- Job: tie the two side plates of a driverless vehicle's frame to each other and to its floor plate, at three places along the frame.
- Datum: middle of the floor plate's top face, x across, z up.
- Side plates: inner faces at x = ±215. Each carries about 3.5 kN from a lift, 15 mm inside its face, which tries to roll it inwards.
- Cable lanes: 26 wide and 24 high against each side plate, centred at z = 107.
- At one place two 12 mm cables cross at x = ±48, z = 79, and three leads of up to 4 mm at x = 65, 70 and 152, z = 89 to 94.
- At another place the battery's seven leads, 3 to 7 mm thick, cross at x = -80 to -60 and 55 to 88, z = 66 to 81.
- At two places a battery strap lies on top at z = 129, with an M5 screw at x = ±120 that reaches 9 mm down.
- A cover lies at z = 141.
- One design for all three places; 900 a year; dry indoor air.

The piece is a flat diaphragm welded between floor and side plates, so it is laser-cut from 8 mm S355. The straps set the thickness: an M5 thread in the top edge leaves 1.5 mm of steel on each side.

The plate is 430 wide and 129 high, which puts its top edge at the straps' height. A notch of 26 × 24 in each side edge leaves the cable lanes open; the weld to the side plate continues above and below.

Two windows of 140 × 70 let the cables through and save weight. They start 25 mm from the middle, so the cables at ±48 pass well inside them, and a 50 mm post remains between the windows. The bar above them is 24 high. The M5 threads are 12 deep and their drilled holes 14, which leaves 10 mm above the window. All three webs get the threads, so that one piece serves every place.

The part in build123d (millimetres):

```python
"""Cross web, drawn lying flat: x across, y up, z through its thickness. y counts from the ground, 33 below the floor plate's top face."""

import math
from build123d import *

def pair(x, y):
    return [(x, y), (-x, y)]


PITCH = {3: 0.5, 4: 0.7, 5: 0.8, 6: 1, 8: 1.25, 10: 1.5, 12: 1.75}
GROUND_CLEARANCE = 27
FLOOR_T = 6
FLOOR_TOP = GROUND_CLEARANCE + FLOOR_T
WEB_X = 215
WEB_TOP = 162
CROSS_T = 8
LANE = (26, 24)
LANE_Z = 140
STRAP_X = 120
STRAP_THREAD = 12
HIGH = (Align.CENTER, Align.CENTER, Align.MAX)
UP = (0, 0, 1)
RIGHT = (1, 0, 0)
REAR = (0, 1, 0)


def at(x=0, y=0, z=0, up=UP, along=None):
    """A place whose z points along up, and its x along the given way."""
    return Location(Plane((x, y, z), x_dir=along or (REAR if abs(up[0]) == 1 else RIGHT), z_dir=up))


def pilot_depth(d, depth):
    return depth + math.ceil(2.5 * PITCH[d])


def blind_threads(points, d, depth, place):
    """Tapped to a depth, with the tap drill's hole beyond."""
    with Locations(*[place * Location((x, y, 0)) for x, y in points]):
        Cylinder(d / 2, depth, align=HIGH, mode=Mode.SUBTRACT)
        Cylinder(round(d - PITCH[d] + 0.01, 1) / 2, pilot_depth(d, depth), align=HIGH, mode=Mode.SUBTRACT)


def web_outline(top):
    with BuildSketch() as outline:
        with Locations((0, FLOOR_TOP)):
            Rectangle(2 * WEB_X, top - FLOOR_TOP, align=(Align.CENTER, Align.MIN))
        with Locations(*pair(WEB_X, LANE_Z)):
            RectangleRounded(2 * LANE[0], LANE[1], 8, mode=Mode.SUBTRACT)
    return outline.sketch


with BuildPart() as web:
    extrude(web_outline(WEB_TOP), amount=CROSS_T)
    with BuildSketch():
        with Locations(*pair(95, 103)):
            RectangleRounded(140, 70, 15)
    extrude(amount=CROSS_T, mode=Mode.SUBTRACT)
    blind_threads(pair(STRAP_X, 0), 5, STRAP_THREAD, at(0, WEB_TOP, CROSS_T / 2, REAR))

result = web.part
```
